The right-hand wall of a refrigerator's chamber carries one side of five shelves. Its inner face is at x = 254 from the cabinet's middle; y is measured back from the front face, z from the floor. Foam fills the 41 mm behind it.

- It closes the end of a folded steel liner with inner faces at z = 1,481 (ceiling), y = 474 (back), z = 280 (step), y = 305 (riser) and z = 115 (floor). The liner's sheet is 0.8 mm thick and ends at x = 253.2. A plastic strip covers the front edge at y = 1.5.
- Shelf uprights: 3.5 mm screws at y = 45 (z = 135, 719.2, 1,328.8), y = 365 (z = 300.1, 719.2, 1,303.4) and y = 265 (z = 135, 262). Small 2 mm steel plates behind the wall help to hold them.
- Probe bracket: screws at y = 186, z = 828 and 842.
- Logger port: 16 mm sleeve at y = 230, z = 1,095.
- A fan-housing screw's tip passes up through the ceiling at x = 240, y = 244.

Each shelf is sized for 200 N. The chamber is wet at times and is wiped with ethanol. 3,000 a year.

Shelf load reaches this wall mainly as shear on the upright screws. The front upright takes a quarter of each shelf: 5 x 50 = 250 N on three screws, or 83 N each. In 0.8 mm sheet that is 83 / (3.5 x 0.8) = 30 MPa of bearing, even without the plates behind. So 0.8 mm galvanised steel will do, laser-cut, folded and powder-coated after welding.

The outline follows the liner, step included. Five flanges, one for each face of the liner, turn over its outside and lap it by about 18 mm for spot welds. As they lie on the foam side, the chamber shows only a plain corner, which sealant can fill. The riser's flange stops 22 mm below the step, as the step's own flange needs that room in the flat sheet. There a 0.8 mm slit between wall and liner opens straight into the foam space, so the sealant must be in and set before the foam is poured.

The screw holes are 2.7 mm pilots. The port's hole is 16.2 mm, a close fit on its sleeve, to keep the foam out. One 5.5 mm hole in the ceiling flange clears the tip of the fan-housing screw, which would otherwise run into a second sheet.

CAD program (build123d, mm):

```python
"""Right wall."""

from itertools import pairwise
from build123d import *

SIDE = 297
T = 0.8
RAIL_T = 2
LAP = 20
RELIEF = 2
WALL, BAFFLE_Y, FLOOR, CEILING = 254, 432, 115, 1481  # faces of the chamber
DUCT = 42
BACK, STEP_Y, STEP_Z = BAFFLE_Y + DUCT, BAFFLE_Y - 127, FLOOR + 165
PROFILE_T = 1.5
PORT_Y = 230
PORT_Z = 1095
SLEEVE_D = 16
PILOT = 2.7
BAFFLE_SCREW_X = 240
HOOD_Y = 255
SLOT_Z = 135
SLOT_PITCH = 12.7
UPRIGHT_OUT = 6
MIDDLE_SLOT = 46
FRONT_POST, REAR_POST, SHORT_POST = (45, 0, 94), (365, 13, 92), (265, 0, 10)  # y, first and last slot
PROBE_Y = 170
PROBE_Z = 835
RIGHT = (1, 0, 0)
LEFT = (-1, 0, 0)
UP = (0, 0, 1)
DOWN = (0, 0, -1)
BOTH = (-1, 1)


def at(x, y, z, out=UP):
    """A place whose z points out; on upright faces its y points up."""
    return Plane((x, y, z), x_dir=RIGHT if out[2] else Vector(UP).cross(Vector(out)), z_dir=out).location


def slot_z(k):
    return SLOT_Z + k * SLOT_PITCH


def screw_slots(first, last):
    return [first, last] + [MIDDLE_SLOT] * (last > MIDDLE_SLOT)


HOOD_SCREWS = [at(s * BAFFLE_SCREW_X, HOOD_Y - 11, CEILING - T, DOWN) for s in (-1, 0, 1)]
POST_SCREWS = [at(s * (WALL - UPRIGHT_OUT), y, slot_z(k), (-s, 0, 0))
               for y, *ends in (FRONT_POST, REAR_POST, SHORT_POST) for s in BOTH for k in screw_slots(*ends)]
PROBE_SCREWS = [at(WALL - RAIL_T, PROBE_Y + 16, PROBE_Z + s * 7, LEFT) for s in BOTH]
PORT = at(SIDE, PORT_Y, PORT_Z, RIGHT)


def run(plane, sketch, span, mode=Mode.ADD):
    """Extrudes a section between two coordinates of the axis that is square to its plane."""
    axis = Vector([abs(c) for c in plane.z_dir])
    extrude(Pos(axis * min(span)) * plane.location * sketch, abs(span[1] - span[0]), dir=axis, mode=mode)


def prism(plane, points, span, mode=Mode.ADD):
    run(plane, Face(Wire.make_polygon(points)), span, mode)


def fold(plane, points, span, t=T):
    """Sheet bent with an inside radius of one thickness; the metal lies left of the line through the points."""
    line = [Vector(p) for p in points]
    lefts = [Vector(UP).cross(b - a).normalized() for a, b in pairwise(line)]
    other = [p + (m + n) * (t / (1 + m.dot(n))) for p, m, n in zip(line, lefts[:1] + lefts, lefts + lefts[-1:])]
    with BuildSketch() as section:
        Polygon(*line, *other[::-1], align=None)
        for p, q, (m, n) in zip(line[1:], other[1:], pairwise(lefts)):
            for corner, radius in zip((p, q), (2 * t, t) if m.cross(n).Z > 0 else (t, 2 * t)):
                fillet(section.vertices().sort_by_distance(corner)[0], radius)
    run(plane, section.sketch, span)


def holes(places, d, depth=8):
    with Locations(*places):
        Hole(d / 2, depth)


LINER = [(PROFILE_T, CEILING), (BACK, CEILING), (BACK, STEP_Z), (STEP_Y, STEP_Z), (STEP_Y, FLOOR), (PROFILE_T, FLOOR)]


def liner_wall():
    """The right wall; its flanges lap over the liner on the foam side."""
    x, low, high, back = WALL + T, FLOOR - 2 * T, CEILING + 2 * T, BACK + 2 * T
    riser, tread = STEP_Y + 2 * T, STEP_Z - 2 * T
    with BuildPart() as part:
        prism(Plane.YZ, LINER, (WALL, x))
        fold(Plane.XZ, [(x - LAP, low), (x, low), (x, low + LAP)], (PROFILE_T, STEP_Y - 1))
        fold(Plane.XY, [(x, riser - LAP), (x, riser), (x - LAP, riser)], (FLOOR + 1, STEP_Z - LAP - RELIEF))
        fold(Plane.XZ, [(x - LAP, tread), (x, tread), (x, tread + LAP)], (STEP_Y + RELIEF, BACK - 1))
        fold(Plane.XY, [(x, back - LAP), (x, back), (x - LAP, back)], (STEP_Z + 1, CEILING - 1))
        fold(Plane.XZ, [(x, high - LAP), (x, high), (x - LAP, high)], (PROFILE_T, BACK - 1))
        holes([p for p in POST_SCREWS if p.position.X > 0], PILOT)
        holes(HOOD_SCREWS[2:], 5.5)
    return part.part


with BuildPart() as part:
    add(liner_wall())
    holes(PROBE_SCREWS, PILOT)
    holes([PORT], SLEEVE_D + 0.2, 50)

result = part.part
```
